- Datum: the joint with the motor's frame, bore 76 JS7; plus is rearward.
- Outline as on the frame and the rear cover: 80 mm square, its corners relieved to 39.7 mm from the axis. The motor's four M6 mounting screws, 45 mm from the axis, go in past them from behind.
- Carries a 35 × 11 mm bearing from −8 to +3 mm, which must slide lengthways. A spring washer 1.7 mm high pushes it forward with 60 N. Side load 186 N. A 12 mm shaft passes through.
- A wiring board with a 45 mm hole ends at −7.4 mm. Four cores come in at the top.
- Four M4 × 100 screws at (−19.7, 35.2) and each quarter turn on, heads seated at +3 mm and not above +7 mm.
- Rear cover: 72 mm bore, gasket face at +7 mm, four M3 screws at (19.7, 35.2) and each quarter turn on. Its stops land at +10 mm, radius 35 mm.
- Encoder: two M3 screws at (±30.5, 0), seat at +10 mm.
- Lead hood: two M3 screws from above at x = ±7.5, +3 mm, seat 40 mm above the axis.
- Earth screw M3 at (−22, 18), inside.
- 50,000 a year; splashes outside.

So many seats on one thin plate call for a die casting in A380. Joint face, spigot and bearing seat are turned in one chucking, so the bearing lines up with the frame.

The plate is 7 mm thick. The bearing's hub, 42 mm across, reaches 8 mm forward and just enters the wiring board's hole, which saves length. The seat is bored 35.02 mm so that the outer ring slides, and its floor at 4.7 mm leaves the washer its 1.7 mm.

Cored pockets thin the plate to a 3 mm web and leave bosses for the encoder's, hood's and earth screws. The M4 heads sink 4 mm into counterbores and end flush under the gasket. On the rear, a rim 71.7 mm across centres the cover and takes its stops, and two posts carry the encoder, all at +10 mm. A gap in the front spigot lets the cores pass. The hood's seat is milled flat. Paint goes on the outside only, so that the earth screw and the joints touch bare metal.

CAD program (build123d, mm):

```python
"""Rear bracket."""

import math
from functools import cache
from build123d import *

SIDE = 80
BAND = 49  # the flat on each side, between the corner reliefs
RELIEF_R = 39.7  # floor of a relief from the axis; it clears an M6 cap head
RELIEF_FILLET = 5
EDGE_R = 1.5
REAR_Z = 104  # joint of frame and rear bracket
GASKET_Z = 111
STOCK = 0.5  # on cast faces that are machined
CAST_R = 0.8  # inside corners of die castings
LEAD_IN = 0.5
PITCH = {2: 0.4, 3: 0.5, 4: 0.7}
CLEAR = {2: 2.4, 3: 3.4, 4: 4.5}
DRILL_POINT = 140
TIE = (19.7, 35.2)
COVER_SCREWS = [(TIE[0], TIE[1]), (-TIE[1], TIE[0]), (-TIE[0], -TIE[1]), (TIE[1], -TIE[0])]
BODY_SCREWS = [(-x, y) for x, y in COVER_SCREWS]
BODY_HEAD = (7.4, 4)  # counterbore
REAR_BEARING = (15, 35, 11)  # 6202 C3
REAR_BEARING_Z = 96
WAVE_WASHER = (29, 34.6, 0.4, 1.7)  # bore, outside, strip, working height; 3.2 free, 60 N
STATOR_D = 76
POCKET_D = 71
REAR_T = GASKET_Z - REAR_Z
REAR_WEB = 3
REAR_SPIGOT_H = 3
REAR_HUB_D = 42
COVER_BORE = 72
MOUNT_Z = 114
MOUNT_SCREW_R = 30.5
EARTH_AT = (-22, 18)
EXIT_W = 22
EXIT_SCREW_X = 7.5
EXIT_THREAD = 6
HOOD_SCREW_Z = 107
HOOD_PAD = (EXIT_W + 1, STOCK - 0.05)  # on the rear bracket, milled level with the frame: width, stock
BASE = (Align.CENTER, Align.CENTER, Align.MIN)


def slope(degrees):
    return math.tan(math.radians(degrees))


def polar(r, degrees):
    return r * math.cos(math.radians(degrees)), r * math.sin(math.radians(degrees))


def turned(section):
    """A section as a solid of revolution about z; a third number rounds that corner."""
    with BuildPart() as body:
        with BuildSketch(Plane.XZ) as sketch:
            Polygon(*[corner[:2] for corner in section], align=None)
            for r, z, radius in (corner for corner in section if len(corner) == 3):
                fillet(sketch.vertices().sort_by_distance((r, z, 0))[0], radius)
        revolve(axis=Axis.Z)
    return body.part


def drill_depth(d, thread):
    """How deep the full tap drill goes for so much thread."""
    return thread + 2 * PITCH[d]


def tapped(d, thread):
    """A blind tapped hole that goes down from z = 0."""
    r, deep = (d - PITCH[d]) / 2, drill_depth(d, thread)
    return turned([(0, 0), (d / 2, 0), (d / 2, -thread), (r, -thread), (r, -deep), (0, -deep - r / slope(DRILL_POINT / 2))])


def cored(sketch, depth, draft, floor_r):
    """What a core of this outline takes out: drafted, and rounded at its floor."""
    with BuildPart() as pockets:
        extrude(sketch, amount=depth, taper=draft)
        fillet(pockets.edges().group_by(Axis.Z)[-1 if depth > 0 else 0], floor_r)
    return pockets.part


def body_outline(side=SIDE):
    """The square with four relieved corners that frame, brackets and cover share."""
    inset = (SIDE - side) / 2
    flat, band = side / 2, BAND / 2 - inset
    knee = (RELIEF_R - inset) * math.sqrt(2) - band
    corner = [(flat, band), (knee, band), (band, knee), (band, flat)]
    with BuildSketch() as outline:
        Polygon(*[p for c, s in ((1, 0), (0, 1), (-1, 0), (0, -1)) for p in [(c * x - s * y, s * x + c * y) for x, y in corner]], align=None)
        by_reach = outline.vertices().sort_by_distance((0, 0, 0))
        fillet(by_reach[:8], RELIEF_FILLET + inset)
        fillet(outline.vertices().sort_by_distance((0, 0, 0))[-8:], EDGE_R - inset)
    return outline.sketch


REAR_SPIGOT_R = STATOR_D / 2
REAR_HUB_END = REAR_BEARING_Z - REAR_Z
REAR_SEAT_FLOOR = REAR_HUB_END + REAR_BEARING[2] + WAVE_WASHER[3]
REAR_SEAT_R = REAR_BEARING[1] / 2 + 0.01  # the outer ring slides
REAR_SPIGOT_CUT = [(REAR_SPIGOT_R, 0), (REAR_SPIGOT_R, LEAD_IN - REAR_SPIGOT_H), (REAR_SPIGOT_R - LEAD_IN, -REAR_SPIGOT_H), (POCKET_D / 2 - 1, -REAR_SPIGOT_H)]
REAR_SEAT_CUT = [(REAR_SEAT_R + LEAD_IN, REAR_HUB_END), (REAR_SEAT_R, REAR_HUB_END + LEAD_IN), (REAR_SEAT_R, REAR_SEAT_FLOOR), (6, REAR_SEAT_FLOOR)]
MOUNT_SCREWS = [(MOUNT_SCREW_R, 0), (-MOUNT_SCREW_R, 0)]
POST_TOP = MOUNT_Z - REAR_Z


@cache
def rear_bracket_casting():
    floor, lip = REAR_T - REAR_WEB, -REAR_SPIGOT_H - STOCK
    hub_r, pocket_r, rim_r = REAR_HUB_D / 2, POCKET_D / 2, COVER_BORE / 2 - 0.15
    with BuildPart() as casting:
        extrude(Pos(0, 0, -STOCK) * body_outline(), amount=REAR_T + STOCK, taper=1.5)
        with BuildSketch(Plane.XY.offset(-STOCK)):
            with Locations((0, SIDE / 2 + HOOD_PAD[1])):
                Rectangle(HOOD_PAD[0], 2, align=(Align.CENTER, Align.MAX))
        extrude(amount=REAR_T + STOCK, taper=1)
        add(turned([(pocket_r, lip), (REAR_SPIGOT_R + 0.4, lip), (REAR_SPIGOT_R + 0.6, -STOCK), (pocket_r - 0.2, -STOCK)]))  # spigot for the frame
        with BuildSketch(Plane.XY.offset(-STOCK)):
            with Locations((0, pocket_r + 1)):
                Rectangle(15, 8)
        extrude(amount=-REAR_SPIGOT_H, taper=-4, mode=Mode.SUBTRACT)  # way for the cores of the power lead
        add(turned([(0, -STOCK), (pocket_r - 0.2, -STOCK), (pocket_r - 0.2, 0), (0, 0)]), mode=Mode.SUBTRACT)
        with BuildSketch(mode=Mode.PRIVATE) as pockets:
            Circle(pocket_r - 0.2)
            Circle(hub_r + 0.3, mode=Mode.SUBTRACT)
            with PolarLocations(28, 2, 0):  # under the encoder's posts
                Rectangle(17, 6, mode=Mode.SUBTRACT)
            with Locations(*[Location(polar(28, a), a) for a in (240, 300)]):
                Rectangle(17, 2.2, mode=Mode.SUBTRACT)
            with Locations((-EXIT_SCREW_X, 27), (EXIT_SCREW_X, 27)):  # for the hood's screws
                Rectangle(5.5, 20, mode=Mode.SUBTRACT)
            with Locations(Location(EARTH_AT, math.degrees(math.atan2(EARTH_AT[1], EARTH_AT[0])))):
                Rectangle(17, 6.5, mode=Mode.SUBTRACT)
            fillet(pockets.vertices(), 1.5)
        add(cored(pockets.sketch, floor, 4, CAST_R), mode=Mode.SUBTRACT)
        add(turned([(0, REAR_HUB_END), (hub_r, REAR_HUB_END), (hub_r + 0.3, 0), (0, 0)]))
        add(turned([(0, REAR_HUB_END), (REAR_SEAT_R - 0.3, REAR_HUB_END), (REAR_SEAT_R - 0.8, REAR_SEAT_FLOOR - STOCK, CAST_R), (7, REAR_SEAT_FLOOR - STOCK),
                    (6.8, REAR_T), (0, REAR_T)]), mode=Mode.SUBTRACT)
        add(turned([(rim_r - 2.2, REAR_T), (rim_r, REAR_T), (rim_r - 0.1, POST_TOP - 0.4), (rim_r - 0.5, POST_TOP), (rim_r - 2, POST_TOP)]))  # spigot for the cover
        with Locations(*[(x, y, REAR_T) for x, y in MOUNT_SCREWS]):  # posts for the encoder's mount
            Cone(4.5, 4.3, POST_TOP - REAR_T, align=BASE)
    return casting.part


with BuildPart() as bracket:
    add(rear_bracket_casting())
    add(turned([(SIDE, -5), (SIDE, 0), *REAR_SPIGOT_CUT, (REAR_SPIGOT_CUT[-1][0], -5)]), mode=Mode.SUBTRACT)
    add(turned([(0, REAR_HUB_END), *REAR_SEAT_CUT, (0, REAR_SEAT_FLOOR)]), mode=Mode.SUBTRACT)
    with Locations((0, SIDE / 2, 0)):
        Box(SIDE, 1, REAR_T, align=(Align.CENTER, Align.MIN, Align.MIN), mode=Mode.SUBTRACT)  # seat of the hood
    with Locations(*[(x, y, REAR_T) for x, y in BODY_SCREWS]):
        CounterBoreHole(CLEAR[4] / 2, BODY_HEAD[0] / 2, BODY_HEAD[1], REAR_T)
    with Locations(*COVER_SCREWS, *MOUNT_SCREWS, EARTH_AT):  # M3, through
        Cylinder(3 / 2, POST_TOP, align=BASE, mode=Mode.SUBTRACT)
    with Locations(*[Location((x, SIDE / 2, HOOD_SCREW_Z - REAR_Z), (-90, 0, 0)) for x in (-EXIT_SCREW_X, EXIT_SCREW_X)]):
        add(tapped(3, EXIT_THREAD), mode=Mode.SUBTRACT)

result = bracket.part
```
